- Holds a small proximity switch in the side of a robot gripper. The switch must not creep, since its gap to the target is only 1 mm.
- Datum: the switch's axis, which lies level with a flat seat on the body.
- Switch: smooth 8 mm barrel, half sunk in an 8.1 mm groove. Its thin wall must not be crushed.
- Seat: 10 mm high along the barrel, between two shoulders.
- Body threads: M4, 9 mm either side of the axis, 5.9 mm deep; 8 mm cap screws.
- Housing limit: 50 mm from the gripper's centre, with the seat at 35 mm.
- The switch is reset by hand now and then. Two per gripper, 1,200 a year, without a mould.

Acetal gives a little over the barrel where metal would dent it. At this volume, with no mould, it is milled from bar.

The block is 28 x 9.8 mm, so it drops between the shoulders with 0.2 mm to spare, and stands 6.5 mm high. An 8 mm saddle leaves a 2.5 mm bridge over the switch. The feet start 0.12 mm clear of the seat: the screws pull them down, and the bridge then acts as a spring whose deflection the seat sets. That holds only while the feet stay sound, so tighten the screws to 0.3 N m at every reset, with a torque driver. This gives about 375 N a screw, or 17 MPa on the acetal under its head. At 2 N m, common for an M4, it would be about 110 MPa; acetal yields at about 65, so the feet would crush and the bridge would bear harder on the barrel.

Counterbores of 8 mm stop 3.2 mm above the seat, and 3.08 mm once the feet are down. An 8 mm screw then has 4.9 mm in the body, short of the 5.9 mm thread. The heads end about 44 mm from the gripper's centre.

CAD program (CadQuery, mm):

```python
"""Sensor clamp."""

import cadquery as cq

CHAMFER = 0.5
CLEARANCE = {2.5: 2.9, 3: 3.4, 4: 4.5, 5: 5.5, 6: 6.6}
SENSOR_D = 8
SEAT_H = 10
CLAMP_SCREW = 4
CLAMP_SCREW_PITCH = 18
CLAMP_L, CLAMP_W, CLAMP_H, CLAMP_CORNER = 28, 9.8, 6.5, 1
CLAMP_BORE_D, CLAMP_BORE_Z = 8, 3.2
CLAMP_GAP = 0.12  # drawn unloaded: the screws pull both feet onto the seat, and the bridge springs over the sensor

clamp = (
    cq.Workplane("XY", origin=(0, 0, CLAMP_GAP))
    .box(CLAMP_L, CLAMP_W, CLAMP_H - CLAMP_GAP, centered=(True, True, False))
    .edges("|Z")
    .fillet(CLAMP_CORNER)
    .faces(">Z")
    .edges()
    .chamfer(CHAMFER)
    .cut(cq.Workplane("XZ").circle(SENSOR_D / 2).extrude(SEAT_H / 2, both=True))  # saddle
    .faces(">Z")
    .workplane(origin=(0, 0, CLAMP_H))
    .rarray(CLAMP_SCREW_PITCH, 1, 2, 1)
    .cboreHole(CLEARANCE[CLAMP_SCREW], CLAMP_BORE_D, CLAMP_H - CLAMP_BORE_Z)
)

result = clamp
```
